- Keeps the thrust bearing of a ball screw in its seat. A powered leg has two such screws, one in the knee and one in the ankle.
- Datum: screw axis, at the housing's face.
- The bearing's outer ring is 22 mm wide and ends flush with that face. Its inner ring, 12.6 mm wide, and the 12 mm screw turn and must stay free.
- The housing has M3 threads at (±10.25, ±10.25).
- At the knee, 10 mm guide shafts stand at (0, ±21), and a sliding plate comes down to 3.6 mm above the face.
- At the ankle, a gear turns 4.5 mm above it.
- Load: up to 3.2 kN, pulling the bearing out of its seat.
- 200 a year.

Height decides this part. At the knee only 3.6 mm is free above the housing, so the plate is 3 mm thick and its four M3 screws are countersunk flush. The same plate clears the ankle's gear by 1.5 mm, so one part serves both.

The 18 mm hole overlaps the outer ring by 2 mm all round and clears the inner ring by 2.7 mm. The bearing area is about 126 mm², so 3.2 kN presses with 25 MPa. Each screw takes 800 N.

The outline is a 29.5 mm square with 4.5 mm corners, concentric with the screws. Its sides stay 1.25 mm off the guide shafts.

It is cut by laser from 7075-T6 sheet, then drilled and countersunk in a jig. The plate seats on the housing and not on the bearing alone, so the ring may float by the tolerance of the seat's depth. I accept that small play, as it spares fitting shims.

The part in CadQuery (millimetres):

```python
"""Bearing retainer."""

import cadquery as cq

SIDES = (-1, 1)
CLEAR = {2.5: 2.9, 3: 3.4, 4: 4.5, 5: 5.5, 6: 6.6, 8: 9.0}
SHOULDER_D = 18
RETAINER_T = 3
RETAINER_SCREWS = [(a * 10.25, b * 10.25) for a in SIDES for b in SIDES]

half = RETAINER_SCREWS[-1][0] + 4.5

ring = (
    cq.Workplane("XY")
    .rect(2 * half, 2 * half)
    .extrude(RETAINER_T)
    .edges("|Z")
    .fillet(4.5)
    .faces(">Z")
    .workplane(origin=(0, 0, RETAINER_T))
    .hole(SHOULDER_D)
    .pushPoints(RETAINER_SCREWS)
    .cskHole(CLEAR[3], 2.24 * 3, 90)
)

result = ring
```
